Left half, seen from behind with the landing face up, of a 540 mm radio-controlled flying wing. Datum: nose at the root; x outboard, s aft, z toward the landing face.

- Right half: glued at x 0. Fin: x 264.
- Motor block: clasps the root to x 18, from s 138; its slot ends at s 171.
- Propeller: 152 mm, blades at s 195 to 204.
- Elevon: hinged from x 79, s 214 to x 262, s 312.
- Units (length x width x height; x, s, underside z): battery 57 x 30 x 17 (0, 58, -8.4), pushed out by finger; controller 38 x 21 x 7.5 (-4, 89.5, 2); receiver 30 x 19 x 5.5 (13, 116.5, 0.3).
- Servo: 11 mm thick, x 103 to 122, s 112 to 132, z -0.5; 13 mm arm at x 127.
- Arm guard: 2 mm, x 122, s 91 to 110.
- Discs: 16 mm at s 23.5, opposite face; 10 mm at x 255, s 198.
- Motor and servo wires: 1.2 and 0.8 mm.
- Lift: 4.4 N. Crashes expected.
- 400 a year.

The half must hold its units, weigh little and spring back after a crash. I rout it from EPP foam block; the pockets for the units open to the landing face, so one setting cuts those.

The section runs straight from 24 mm thick at the root to 16 mm at the tip, which leaves 2.7 to 5.4 mm of foam under the battery. The battery, controller and receiver pockets are 0.5 mm tight on each gripping wall, so the foam holds the units. A 16 mm hole in the battery's floor admits a finger. The 16 mm balance discs get a 15 mm bore from the other face, again a squeeze fit. The 10 mm disc's pocket is 10 mm wide and doesn't squeeze it, so tape over it holds it in.

Wires lie in 1.5 mm slits. The guard's slit is 2.5 mm wide, for glue, and its round ends centre the guard by its corners.

The rear edge steps forward round the propeller and leaves 3 mm beside the blade tips. Along the hinge it is bevelled by 30°, so that the elevon can swing toward the landing face.

The part in build123d (millimetres):

```python
"""Left wing.

x runs to the right, so this half lies at negative x; y runs forward, so s is -y.
The equipment face is the landing face, the plain face the opposite one.
"""

import math
from functools import cache
from build123d import *

LEFT, RIGHT = -1, 1
PLAIN, EQUIPMENT = -1, 1
ON_FLOOR = (Align.CENTER, Align.CENTER, Align.MIN)
SPAN = 540
FIN_T = 6
TIP_X = SPAN / 2 - FIN_T
ROOT_CHORD, TIP_CHORD = 220, 170
SWEEP = 180  # of the tip's leading edge behind the nose
WASHOUT = 6  # the tip's leading edge stands so far off the root's plane: 2 degrees
ROOT_FACES = {EQUIPMENT: 10.5, PLAIN: -14.5}
TIP_FACES = {EQUIPMENT: 7.5, PLAIN: -9.5}
SECTION = [(0, 0), (0, 0.62), (0.07, 1.2), (0.38, 1.25), (0.65, 0.56), (1, 0.12)]  # Bezier poles of either face, in shares of chord and height
PROP_D = 152
PROP_ROOM = 3
NOTCH_X, NOTCH_AFT, NOTCH_R = PROP_D / 2 + PROP_ROOM, 188, 3
NOTCH_ROOT_AFT, NOTCH_KNEE_X, NOTCH_CORNER_X = 174, 44, 75  # the notch's front edge, from the motor block outward
NOTCH_SIDE_AFT, NOTCH_ROUNDED = 200, (1, 4, 5)  # full width from just ahead of the blades' tips; the rear edge's inside corners
SEAT_AFT = 165  # the root is cut back inside the motor block
HINGE_SHARE = 0.78
HINGE_GAP, HINGE_LAND, HINGE_BEVEL = 1, 1, 30
BLOCK_W = 36
BLOCK_H = 35
SERVO_L = 20
SERVO_W = 11
SERVO_X, SERVO_AFT, SERVO_Z = 103, 117.5, 5
SPLINE_END = 23
ARM_T = 1.2
ARM_TOP = SPLINE_END + 1.4
ARM_X = SERVO_X + ARM_TOP - ARM_T / 2
GUARD_X = 122
GUARD_T = 2
GUARD_FOOT = (91, 110)
GUARD_SLIT_Z = 0.6
BATTERY, BATTERY_AT = (57, 30, 17), (0, 58, -8.4)
CONTROLLER, CONTROLLER_AT = (38, 21, 7.5), (4, 89.5, 2)
RECEIVER, RECEIVER_AT = (30, 19, 5.5), (-13, 116.5, 0.3)
POWER_PLUG = (24, 5, 7.4)
POWER_PLUG_AT = (53, 94, 3.6)
BALANCE_PLUG_AT = (96, 84.5, -0.5)
BALANCE_PLUG_TURN = -42
WEIGHT_D = 10
WEIGHT_AT = (-255, 198, 9.3)
NOSE_WEIGHT_D = 16
NOSE_WEIGHT_AT = (0, 23.5, 1)
FINGER_HOLE_D = 16  # through the bay's floor, to push the battery out
POWER_BEND = 9
SPARE_SLIT = [(68, 60.9), (78, 77), (68, 91), (58, 94.5)]  # for a pack with shorter leads
BALANCE_WAY = [(25, 47, 3.3), (43, 47, 3.3), (74, 64.2, 3.3), (94, 82.7, 3.3)]
PHASE_WAYS, PHASE_BEND = [
    [(-14, 83, 5.4), (-46, 83, 9.6), (-35, 152, 7)],
    [(-14, 89.5, 5.4), (-39.5, 89.5, 9.6), (-32.5, 152, 7)],
    [(-14, 96, 5.4), (-34, 96, 9.6), (-30, 152, 7)],
], (17, 12, 8)
SERVO_WAYS, SIGNAL_BEND = {
    LEFT: [(-105, 114, 6.4), (-100, 114, 6.4), (-92, 110, 6.4), (-20, 103.5, 6.4), (22, 103.5, 6.4)],
    RIGHT: [(105, 114, 6.4), (100, 114, 6.4), (92, 107, 6.4), (32, 107, 6.4)],
}, 3
POCKET_R, WIRE_ROOM = 2, 2
FOAM_GRIP = 0.5  # each wall of a pocket is squeezed so far by the unit in it
PLUG_SLOT_W = POWER_PLUG[1] - 2 * FOAM_GRIP
SERVO_BAY = (SERVO_X - 1, ARM_X + POCKET_R, SERVO_AFT - SERVO_W / 2, SERVO_AFT - SERVO_W / 2 + SERVO_L, SERVO_Z - SERVO_W / 2, POCKET_R)
ARM_BAY = (GUARD_X + 2.5, 135, 108, SERVO_BAY[3], SERVO_BAY[4], POCKET_R)
LEAD_BAY = (21, 34, 94, 122, RECEIVER_AT[2], POCKET_R)
SLIT_W, SLIT_FLOOR, WIDE_SLIT_W, POWER_SLIT_FLOOR = 1.5, 5, 2.5, 2.4
POWER_SLOT = [(75, 97.5), (40, 92), (26, 83)]
BALANCE_SLOT_L = 7


def mix(a, b, share):
    return a + (b - a) * share


def blossom(points, steps):
    """De Casteljau's construction, with a parameter of its own for each step."""
    for t in steps:
        points = [mix(a, b, t) for a, b in zip(points, points[1:])]
    return points[0]


@cache
def parameter(share):
    """The section's parameter at that share of the chord."""
    low, high = 0, 1
    for _ in range(40):
        t = (low + high) / 2
        low, high = (t, high) if blossom([u for u, _ in SECTION], [t] * 5) < share else (low, t)
    return t if 0 < share < 1 else share


def section_poles(x, face):
    out = abs(x) / TIP_X
    chord, high = mix(ROOT_CHORD, TIP_CHORD, out), mix(ROOT_FACES[face], TIP_FACES[face], out)
    return [Vector(x, -SWEEP * out - u * chord, h * high + WASHOUT * out * (1 - u)) for u, h in SECTION]


def skin(x, share, face=EQUIPMENT):
    return blossom(section_poles(x, face), [parameter(share)] * 5)


def stretch(x, face, start=0, end=1, lift=0):
    """The (y, z) poles of that face between two shares of the chord, lifted off it."""
    poles = [blossom(section_poles(x, face), [parameter(start)] * (5 - k) + [parameter(end)] * k) for k in range(6)]
    nose = start == 0
    return [(p.Y + lift * (nose and k < 3), p.Z + face * lift * (k > 0 or not nose)) for k, p in enumerate(poles)]


def plan(points):
    return [(p[0], -p[1]) for p in points]


def airframe(x, aft, z):
    return Vector(x, -aft, z)


def hinge_plane(side):
    """X along the hinge, toward the right; Z up from the plain face."""
    root = skin(0, HINGE_SHARE, PLAIN)
    along = (skin(side * TIP_X, HINGE_SHARE, PLAIN) - root).normalized() * side
    return Plane(root, along, along.cross(Vector(0, 0, 1).cross(along)))


def groove():
    """The V groove of the right hinge, in the hinge's own axes."""
    depth = 20
    flare = HINGE_GAP / 2 + depth * math.tan(math.radians(HINGE_BEVEL))
    with BuildPart() as cut:
        with BuildSketch(Plane.YZ.offset(NOTCH_X)):
            half = [(HINGE_GAP / 2, -depth), (HINGE_GAP / 2, HINGE_LAND), (flare, HINGE_LAND + depth)]
            Polygon(*half, *[(-y, z) for y, z in half[::-1]], align=None)
        extrude(amount=TIP_X, dir=(1, 0, 0))
    return cut.part


def wing_outline():
    """The right half's rear edge in plan, from the root to the tip."""
    hinge = lambda x: skin(x, HINGE_SHARE).Y
    return [(0, -SEAT_AFT), (BLOCK_W / 2, -SEAT_AFT), (BLOCK_W / 2, -NOTCH_ROOT_AFT), (NOTCH_KNEE_X, -NOTCH_AFT),
            (NOTCH_CORNER_X, -NOTCH_AFT), (NOTCH_X, -NOTCH_SIDE_AFT), (NOTCH_X, hinge(NOTCH_X)), (TIP_X, hinge(TIP_X))]


def between(x, *curves):
    """The section at x that these Bezier curves and straight lines enclose, given by their (y, z) poles."""
    edge = lambda poles: Edge.make_bezier(*poles) if len(poles) > 2 else Edge.make_line(*poles)
    return Face(Wire([edge([(x, y, z) for y, z in poles]) for poles in curves]))


@cache
def wing_core():
    """The right half before its pockets."""
    rear, beyond = wing_outline(), 10
    with BuildPart() as core:
        sections = []
        for x in (0, TIP_X):
            equipment, plain = stretch(x, EQUIPMENT), stretch(x, PLAIN)
            sections.append(between(x, equipment, (equipment[-1], plain[-1]), plain[::-1]))
        loft(sections, ruled=True)
        with BuildSketch() as behind:
            far = -SWEEP - TIP_CHORD - beyond
            Polygon((-beyond, far), (TIP_X + beyond, far), (TIP_X + beyond, rear[-1][1]), *rear[::-1], (-beyond, -SEAT_AFT), align=None)
            fillet([v for v in behind.vertices() if any(math.dist((v.X, v.Y), rear[k]) < 0.01 for k in NOTCH_ROUNDED)], NOTCH_R)
        extrude(amount=BLOCK_H, both=True, mode=Mode.SUBTRACT)
        add(hinge_plane(RIGHT).location * groove(), mode=Mode.SUBTRACT)
    return core.part


def bay(size, at, left=0, right=0, corner=POCKET_R):
    """The pocket that grips a unit by its long sides, with room at its ends."""
    return (at[0] - size[0] / 2 - left, at[0] + size[0] / 2 + right, at[1] - size[1] / 2 + FOAM_GRIP, at[1] + size[1] / 2 - FOAM_GRIP, at[2], corner)


def pockets(side):
    mirrored = lambda p: (*sorted((side * p[0], side * p[1])), *p[2:])
    found = {
        "battery": bay(BATTERY, BATTERY_AT, -FOAM_GRIP, -FOAM_GRIP, corner=3),
        "controller": bay(CONTROLLER, CONTROLLER_AT, WIRE_ROOM, 3 * WIRE_ROOM),
        "receiver": bay(RECEIVER, RECEIVER_AT, WIRE_ROOM, LEAD_BAY[1] - RECEIVER_AT[0] - RECEIVER[0] / 2),
        "servo": mirrored(SERVO_BAY),
        "servo arm": mirrored(ARM_BAY),
    }
    return found | ({"leads": LEAD_BAY} if side == RIGHT else {})


def slits(side):
    """name: (centre line, bend radius, width, floor)."""
    found = {
        "guard": (guard_slit(side), 0, WIDE_SLIT_W, GUARD_SLIT_Z),
        "left servo lead": (SERVO_WAYS[LEFT] if side == LEFT else SERVO_WAYS[LEFT][-2:], SIGNAL_BEND, SLIT_W, SLIT_FLOOR),
    }
    if side == LEFT:
        return found | {f"phase {k + 1}": (way, bend, SLIT_W, SLIT_FLOOR) for k, (way, bend) in enumerate(zip(PHASE_WAYS, PHASE_BEND))}
    reach = Vector(BALANCE_SLOT_L / 2, 0).rotate(Axis.Z, -BALANCE_PLUG_TURN)
    return found | {
        "right servo lead": (SERVO_WAYS[RIGHT], SIGNAL_BEND, SLIT_W, SLIT_FLOOR),
        "battery leads": (BALANCE_WAY, POWER_BEND, WIDE_SLIT_W, POWER_SLIT_FLOOR),
        "spare": (SPARE_SLIT, POWER_BEND, SLIT_W, SLIT_FLOOR),
        "power plug": (POWER_SLOT, POWER_PLUG[1], PLUG_SLOT_W, POWER_PLUG_AT[2]),
        "balance plug": ([tuple(Vector(BALANCE_PLUG_AT) + reach * k) for k in (-1, 1)], 0, PLUG_SLOT_W, BALANCE_PLUG_AT[2]),
    }


def guard_slit(side):
    """Its round ends centre the guard by the corners."""
    inset = math.sqrt(WIDE_SLIT_W**2 - GUARD_T**2) / 2
    return [(side * GUARD_X, GUARD_FOOT[0] + inset), (side * GUARD_X, GUARD_FOOT[1] - inset)]


def plain_holes():
    """On the root, from the plain face. name: (aft, diameter, z of its end)."""
    return {
        "seat of the nose weights": (NOSE_WEIGHT_AT[1], NOSE_WEIGHT_D - 2 * FOAM_GRIP, NOSE_WEIGHT_AT[2]),
        "finger hole behind the battery": (BATTERY_AT[1], FINGER_HOLE_D, BATTERY_AT[2] + 1),
    }


def centre_line(points, radius):
    with BuildLine() as line:
        FilletPolyline(*points, radius=radius) if len(points) > 2 else Line(*points)
    return line.wire()


def slot(points, radius, width):
    with BuildSketch() as shape:
        if len(points) > 2:
            SlotArc(centre_line(plan(points), radius), width)
        else:
            a, b = map(Vector, plan(points))
            SlotCenterPoint((a + b) / 2, b, width)
    return shape.sketch


side = LEFT

with BuildPart() as half:
    add(wing_core())
    if side == LEFT:
        mirror(about=Plane.YZ, mode=Mode.REPLACE)
    for x0, x1, front, back, floor, corner in pockets(side).values():
        with BuildSketch(Plane.XY.offset(floor)):
            with Locations(((x0 + x1) / 2, -(front + back) / 2)):
                RectangleRounded(x1 - x0, back - front, corner)
        extrude(amount=BLOCK_H, mode=Mode.SUBTRACT)
    for points, radius, width, floor in slits(side).values():
        extrude(Pos(Z=floor) * slot(points, radius, width), amount=BLOCK_H, dir=(0, 0, 1), mode=Mode.SUBTRACT)
    for aft, d, roof in plain_holes().values():
        with BuildSketch(Plane.XY.offset(roof)):
            with Locations((0, -aft)):
                Circle(d / 2)
        extrude(amount=-BLOCK_H, mode=Mode.SUBTRACT)
    if side == LEFT:
        with Locations(airframe(*WEIGHT_AT)):
            Cylinder(WEIGHT_D / 2, BLOCK_H, align=ON_FLOOR, mode=Mode.SUBTRACT)

result = half.part
```
